Staff press this with the palm, hundreds of times a shift, to work a syrup pump. It sits on a bent steel tube, 9.525 mm outside. From your part's lower end as datum, the tube rises on the pump's axis, starts a 90° bend of 15 mm radius at 4.5 mm, and leaves level with its centre 19.5 mm up, followed by 58 mm of straight.

At the end of each stroke your lower end lands on a flat plastic collar with a 9.9 mm hole and acts as the stop. The push can reach 200 N and isn't always central. The knob must neither slide nor turn on the tube, and syrup mustn't get in between. A shelf hangs 66 mm above the datum. It is washed at 45 °C with the tube in place. 30,000 a year.

Moulding polypropylene straight onto the bent tube needs no fastener, leaves no open gap for syrup, and uses the bend itself as the key against sliding and turning. The sleeve is 14 mm across, about 2.2 mm thick, and runs 4.5 mm onto the straight at each side of the bend, where the mould can shut on round tube.

The mould parts in the plane of the bend. The sleeve's ends would otherwise stand square to the tube and drag, so a shallow chamfer, 0.3 mm deep, gives them draft. The lower end lands on a narrow ring and should bed in.

The pad is 35 mm across with a 1 mm crown, and its top is 32.5 mm up. A solid cone would be thick and sink as it cools. Four crossed ribs, about 2 mm thick, reach 16 mm out and carry the push to the sleeve; an edge push needs a test. The pair along the pull tapers for draft. The corners where the ribs meet the pad and the sleeve are drawn sharp, and repeated pushes can start cracks there; they must get a radius of about 0.5 mm.

The part in build123d (millimetres):

```python
"""Knob."""

import math
from build123d import *

DRAFT = 1
EDGE = 0.6  # radius of the edges of the pad's rim
TUBE_D, BEND_R = 9.525, 15
BENDS = (90, -19, 75)
SLEEVE_D, SLEEVE_IN, SLEEVE_OUT = 14, 4.5, 4.5
SLEEVE_END = (2.1, 0.3)  # width and depth of the chamfer that gives its ends draft
PAD_D, PAD_Z, PAD_RIM, PAD_CROWN = 35, 29.5, 2, 1
RIB_T, RIB_REACH, RIB_Z, RIB_R = 2, 16, 10, 40  # four ribs carry the pad


def slope(length, angle=DRAFT):
    return length * math.tan(math.radians(angle))


def tube_path(*straights):
    """The tube's centre line: up from the origin, with a bend between each two straights."""
    with BuildLine(Plane.XZ) as path:
        edge = Line((0, 0), (0, straights[0]))
        for angle, length in zip(BENDS, straights[1:]):
            edge = JernArc(edge @ 1, edge % 1, BEND_R, -angle)
            edge = Line(edge @ 1, edge @ 1 + (edge % 1) * length)
    return path.wire()


path = tube_path(SLEEVE_IN, SLEEVE_OUT)
with BuildPart() as knob:
    with BuildSketch(Plane.XZ) as pad:
        with BuildLine():
            rim = Polyline((0, PAD_Z + PAD_RIM + PAD_CROWN), (0, PAD_Z - 0.5), (PAD_D / 2, PAD_Z), (PAD_D / 2, PAD_Z + PAD_RIM))
            TangentArc(rim @ 0, rim @ 1, tangent=(1, 0))
        make_face()
        fillet(pad.vertices().group_by(Axis.X)[-1], EDGE)
    revolve(axis=Axis.Z)
    with BuildPart(mode=Mode.PRIVATE) as flare:
        with BuildSketch(Plane.XZ):
            with BuildLine():
                Polyline((TUBE_D / 2, RIB_Z), (0, RIB_Z), (0, PAD_Z + 0.5), (RIB_REACH, PAD_Z + 0.5))
                RadiusArc((TUBE_D / 2, RIB_Z), (RIB_REACH, PAD_Z + 0.5), RIB_R)
            make_face()
        revolve(axis=Axis.Z)
        with BuildSketch():  # only crossed ribs are left of the flare
            Rectangle(PAD_D, RIB_T)
            for side in (0, 180):
                Trapezoid(RIB_T + slope(PAD_D), PAD_D / 2, 90 - DRAFT, rotation=side, align=(Align.CENTER, Align.MIN))
        extrude(amount=2 * PAD_Z, mode=Mode.INTERSECT)
    add(flare)
    with BuildPart() as sleeve:
        with BuildSketch():
            Circle(SLEEVE_D / 2)
        sweep(path=path)
        for place in (path @ 0, path @ 1):
            end = sleeve.faces().filter_by(GeomType.PLANE).sort_by_distance(place)[0]
            chamfer(end.edges(), *SLEEVE_END, reference=end)
    with BuildSketch():
        Circle(TUBE_D / 2)
    sweep(path=path, mode=Mode.SUBTRACT)

result = knob.part
```
